Where a 6 mm round signal lead enters the rear cap of a servo motor, water jets must stay out. The cap slides over this part from behind, and its channel, measured from the lead's axis, has a half-round crown of 4.3 mm radius, straight flanks 4.3 mm either side and a foot face 6.3 mm below, which a 6 mm wide slot for wires interrupts; it is 5 mm deep, ends at a shoulder, and widens at its mouth, by 0.2 mm at crown and flanks and 0.4 at the foot. A plastic yoke closes the front 0.2 mm away and takes any pull on the lead. Below the yoke, from 3.7 to 5.6 mm under the lead's axis, the cap's flat rubber gasket crosses the channel's mouth; it lies on the motor's frame, is 1 mm thick and has 0.8 mm of room between the frame and the cap's rim. The motor warms to about 95 °C.

The part has to seal in three places: on the lead, in the channel and, with its front end, on the gasket. Nothing else loads it. A block of NBR, compression-moulded and parted at its end face, does all three.

Its outline copies the channel and is a little larger: 4.5 mm in radius against 4.3, with the foot 6.6 mm below the lead's axis against 6.3. The foot gets more squeeze because the wire slot leaves only two strips to press on it.

The bore is 5.2 mm, so the grommet is stretched over its 6 mm lead and grips the jacket even before the cap goes on. It is 5 mm long and fills the channel from mouth to shoulder, so its front end lies level with the cap's rim and presses on the gasket, which is 0.2 mm thicker than its room.

A 0.4 mm chamfer runs round the end that enters first. It helps the cap to slide over the rubber instead of rolling it up.

The model, in CadQuery:

```python
"""Encoder grommet. Seals the lead; it is shut in between the cap's seat, lips and shoulder and the outlet cover's yoke."""

import cadquery as cq

LEAD_IN = 0.4  # chamfer round the rear end, which enters the cap first
HUMP_X = 33.6
GROMMET_R = 4.5
GROMMET_L = 5
GROMMET_FOOT = 27
GROMMET_BORE = 5.2


def arch(plane, foot, centre, r):
    """An arch that stands on x = foot of its plane and closes with radius r about x = centre."""
    return (
        cq.Workplane(plane)
        .moveTo(centre, r)
        .lineTo(foot, r)
        .lineTo(foot, -r)
        .lineTo(centre, -r)
        .threePointArc((centre + r, 0), (centre, r))
        .close()
    )


grommet = (
    arch("XY", GROMMET_FOOT - HUMP_X, 0, GROMMET_R)
    .extrude(GROMMET_L)
    .faces(">Z")
    .edges()
    .chamfer(LEAD_IN)
    .faces(">Z")
    .workplane(origin=(0, 0, 0))
    .hole(GROMMET_BORE)
)

result = grommet
```
